Please design the top cover of a one-pound fighting robot; we need 600 a year. It closes the body and carries the lifter's pivots. The radio aerial lies beneath it, and status lamps must show through.

Datum: x forward from the wheel axle, y left from the centreline. The walls' outer faces are at y = ±52.5 from x = −24.5 to 30, then at ±76.2 to x = 77. The tyres run outside the narrow part. The body has 6-32 threads at (10, ±45), (38.5, ±70) and (69.5, ±70). Two pivot blocks take 6-32 screws from below at x = −4.25 and 5.25, y = ±27.4.

A moving link and horn pass through the cover between y = −20.6 and −16.8, from x = 25 to 63.4. Their joint screw needs y = −23.2 to −15.3, from x = 55 forward. At worst the right block pulls 122 N rearwards and 47 N up.

The aerial rules out metal and the lamps call for a clear sheet, so I take polycarbonate, which bends where acrylic would crack. At 1.5 mm it keeps weight off the top of the robot. It will flex under the 47 N pull, so that needs a test.

The outline follows the walls and is routed, with 1.25 mm radii in the inner corners to suit a small cutter. All ten holes are 3.8 mm, clear for 6-32.

One slot serves the linkage. Cut wide all the way, it would remove sheet for nothing, so it is stepped: 5.3 mm wide behind x = 45, where only link and horn pass, and 9.6 mm wide ahead of it for the joint screw. That leaves 0.7 mm beside the link and about 0.9 mm beside the screw's head. The left step slants over 4 mm, so that the link is led into the narrow part and can't catch on a corner.

The part in build123d (millimetres):

```python
"""Lid."""

from build123d import *

NO6 = dict(d=3.5, pitch=0.794, core=2.7, clear=3.8)  # 6-32
REAR_X = -24.5
STEP_X = 30  # where the front bay widens, just ahead of the tyres
REAR_Y = 52.5  # half width of the rear bay
FRONT_Y = 76.2  # half width of the front bay
ARMOUR_Y = 70
LID_SCREWS = [(10, 45), (38.5, ARMOUR_Y), (69.5, ARMOUR_Y)]
LID_T = 1.5
LID_FRONT_X = 77
LID_INNER_R = 1.25  # the router's radius
SLOT_X = (17.5, 45, 64)  # rear end, step, front end
SLOT_NARROW_Y = (-21.4, -16.1)  # its left edge clears the link by 0.7
SLOT_WIDE_Y = (-24, -14.4)
SLOT_RAMP = 4  # the left step slants, and leads the link into the narrow part
ARMOUR_CORNER_R = 0.5
BAR_L = 36
BLOCK_W = 6.35
BLOCK_PITCH = 9.5
PIVOT_X = 0.5
JOINT_PLAY = 0.2
ARM_T = 6
BLOCK_Y = BAR_L / 2 + ARM_T + JOINT_PLAY + BLOCK_W / 2
SIDES = (-1, 1)  # right, left
LID_HOLES = [(x, s * y) for s in SIDES for x, y in LID_SCREWS]
BLOCK_HOLES = [(PIVOT_X + k * BLOCK_PITCH / 2, s * BLOCK_Y) for s in SIDES for k in (-1, 1)]

half = [(REAR_X, REAR_Y), (STEP_X, REAR_Y), (STEP_X, FRONT_Y), (LID_FRONT_X, FRONT_Y)]
(rear, step, front), (right, left), (wide_right, wide_left) = SLOT_X, SLOT_NARROW_Y, SLOT_WIDE_Y
with BuildPart() as lid:
    with BuildSketch() as outline:
        Polygon(*[(x, -y) for x, y in half], *reversed(half), align=None)
        inner = [v for v in outline.vertices() if abs(v.X - STEP_X) + abs(abs(v.Y) - REAR_Y) < 0.01]
        outer = [v for v in outline.vertices() if v not in inner]
        fillet(inner, LID_INNER_R)
        fillet(outer, ARMOUR_CORNER_R)
    extrude(amount=LID_T)
    # The slot: narrow for horn and link, wide where their screw passes
    with BuildSketch() as slot:
        Polygon((rear, right), (step, right), (step, wide_right), (front, wide_right), (front, wide_left), (step, wide_left),
                (step - SLOT_RAMP, left), (rear, left), align=None)
        fillet([v for v in slot.vertices() if (v.X, v.Y) != (step, right)], LID_INNER_R)
    extrude(amount=LID_T, mode=Mode.SUBTRACT)
    with Locations(*LID_HOLES, *BLOCK_HOLES):
        Hole(NO6["clear"] / 2)

result = lid.part
```
